This insulating section of a 660 V three-pole rotary switch fills the 37.5 mm between two pole planes. Distances are from the shaft axis.

- Each plane holds a 15 × 3 mm copper bar above and below, half its thickness in this part. Bars start 17 mm out, neck to 12 mm wide from 31 to 35 mm, and stay bare beyond 41 mm.
- Rotor drums of 26 mm reach 12.5 mm in from each plane, joined by a 24 mm collar.
- Blades and springs sweep a 24.4 mm radius within 5.5 mm of each plane, in view from the front.
- A 26.3 mm arc chute slides in from the front, resting 6.5 mm up and hooking 27 mm up, 9 mm rearward.
- Earthed M4 clamping studs in 6 mm sleeves pass 12 mm forward at 32.5 mm up, and diagonally opposite.
- A welded pole's bars bring 21 Nm.
- 100,000 a year.

The section has to hold live copper and carry the rotor, yet stay open to the front. It is compression moulded in BMC, which insulates and does not melt in an arc's heat. With the seams in the pole planes, every groove, hub and room opens toward a seam. The mould therefore pulls along the shaft without undercuts, parted midway.

The half-grooves are 1.45 mm deep. Two make 2.9 mm round a 3 mm bar, so the studs clamp the copper and the seam stays 0.1 mm open. Thanks to the bars' necks, at least 1.6 mm of moulding remains beside the stud bore; at full bar width it would be 1 mm.

Windows reach 6.3 mm from each plane and 27 mm up and down, clear of the blades. Beyond them, 34 mm hubs carry the drums. The partition is 4.5 mm thick at the rooms below the shaft and 10.7 mm between the chute seats.

The part in build123d (millimetres):

```python
"""Middle section."""

from math import radians, tan
from build123d import *

HEIGHT = 117
PITCH = 37.5
DRAFT, BORE_DRAFT = 0.6, 1
PLAY = 0.1
FIT, SNUG = 0.3, 0.15  # across, between pieces that slip together, and between those that locate each other
BODY_D, BODY_H, BODY_R, WALL = 38, 78, 1.5, 3
SEAM = 0.1  # the seams stay so far open, so that the studs clamp the fixed contacts
ROOM_Z = 27
WINDOW_X, SEAT_X, LEDGE_Z = 6.3, 13.4, 6.5
BAR_R = 6
HUB_R, HUB_WEB_Z = 17, 9
LOWER_ROOM_X = 16.5
CATCH_Y, CATCH_H = 9, 1.5  # the ledge that holds a chute
CORING_D, CORING_L = 5, 14
STUD_Y = 12
STUD_Z = 32.5
STUDS = ((-STUD_Y, STUD_Z), (STUD_Y, -STUD_Z))
SPARES = tuple((-y, z) for y, z in STUDS)
SLEEVE_D = 6
BAR_W = 15
BAR_T = 3
KNIFE_Z = 17
CORNER_W, CORNER_H = 4, 5  # the bevelled edge; the blades leave its outer end last, so that the arc starts at their tips
NECK_W, NECK_FROM, NECK_TO = 12, 30, 36
DRUM_D, DRUM_X = 26, 12.5
COLLAR_D = 24


def across(x):
    """The plane square to the shaft at x; its own axes are y and z."""
    return Plane.YZ.offset(x)


def contact_outline():
    """The flat of a fixed contact: x across it, y outward from the shaft."""
    edge, neck = BAR_W / 2, NECK_W / 2
    side = [(edge, NECK_FROM), (neck, NECK_FROM + 1), (neck, NECK_TO - 1), (edge, NECK_TO), (edge, HEIGHT / 2)]
    return [(edge, KNIFE_Z), *side, *[(-x, y) for x, y in side[::-1]],
            (-edge, KNIFE_Z + CORNER_H), (CORNER_W - edge, KNIFE_Z)]


def half_pole(length, core_x, bore=COLLAR_D, lower_x=LOWER_ROOM_X):
    """The housing from a seam toward +x: half of each window, chute seat, hub and contact groove."""
    grow = 2 * length * tan(radians(DRAFT))
    inner, nose_y = BODY_D / 2 - WALL, -STUD_Y - BAR_R
    with BuildPart() as half:
        with BuildSketch(across(length)):
            RectangleRounded(BODY_D + grow, BODY_H + grow, BODY_R)
        extrude(amount=SEAM / 2 - length, taper=DRAFT)
        with BuildSketch(Plane.YZ):  # window, through front and back
            Rectangle(2 * BODY_D, 2 * ROOM_Z)
        extrude(amount=WINDOW_X, taper=DRAFT, mode=Mode.SUBTRACT)
        with BuildSketch(Plane.YZ) as seat:  # chute seat and upper room
            Polygon((-BODY_D, LEDGE_Z), (0, LEDGE_Z), (0, HUB_WEB_Z), (inner, HUB_WEB_Z),
                    (inner, ROOM_Z + CATCH_H), (CATCH_Y, ROOM_Z + CATCH_H), (CATCH_Y, ROOM_Z),
                    (nose_y, ROOM_Z), (nose_y, BODY_H), (-BODY_D, BODY_H), align=None)
            fillet(seat.vertices().sort_by_distance((nose_y, ROOM_Z))[0], BAR_R)
            Circle(HUB_R, mode=Mode.SUBTRACT)
        extrude(amount=SEAT_X, taper=DRAFT, mode=Mode.SUBTRACT)
        with BuildSketch(Plane.YZ):  # lower room
            with Locations((0, -HUB_WEB_Z)):
                Rectangle(2 * inner, ROOM_Z - HUB_WEB_Z, align=(Align.CENTER, Align.MAX))
            Circle(HUB_R, mode=Mode.SUBTRACT)
        extrude(amount=lower_x, taper=DRAFT, mode=Mode.SUBTRACT)
        with BuildSketch(across(DRUM_X + 2 * PLAY)):  # the drum's bearing
            Circle((DRUM_D + FIT) / 2)
        extrude(amount=-SEAT_X, taper=-BORE_DRAFT, mode=Mode.SUBTRACT)
        with BuildSketch(Plane.YZ):  # contact grooves
            with PolarLocations(0, 2):
                Polygon(*contact_outline(), align=None)
            offset(amount=SNUG / 2, kind=Kind.INTERSECTION)
        extrude(amount=BAR_T / 2, mode=Mode.SUBTRACT)
        with BuildSketch(Plane.YZ):
            with Locations(*SPARES):
                Circle(CORING_D / 2)
        extrude(amount=CORING_L, taper=BORE_DRAFT, mode=Mode.SUBTRACT)
        with BuildSketch(across(core_x)):  # through bores, narrowest where their core pins meet
            Circle((bore + FIT) / 2)
            with Locations(*STUDS):
                Circle(SLEEVE_D / 2 + PLAY)
        extrude(amount=length, both=True, taper=-BORE_DRAFT, mode=Mode.SUBTRACT)
    return half.part


with BuildPart() as section:
    add(half_pole(PITCH / 2, PITCH / 2))
    mirror(about=across(PITCH / 2))

result = section.part
```
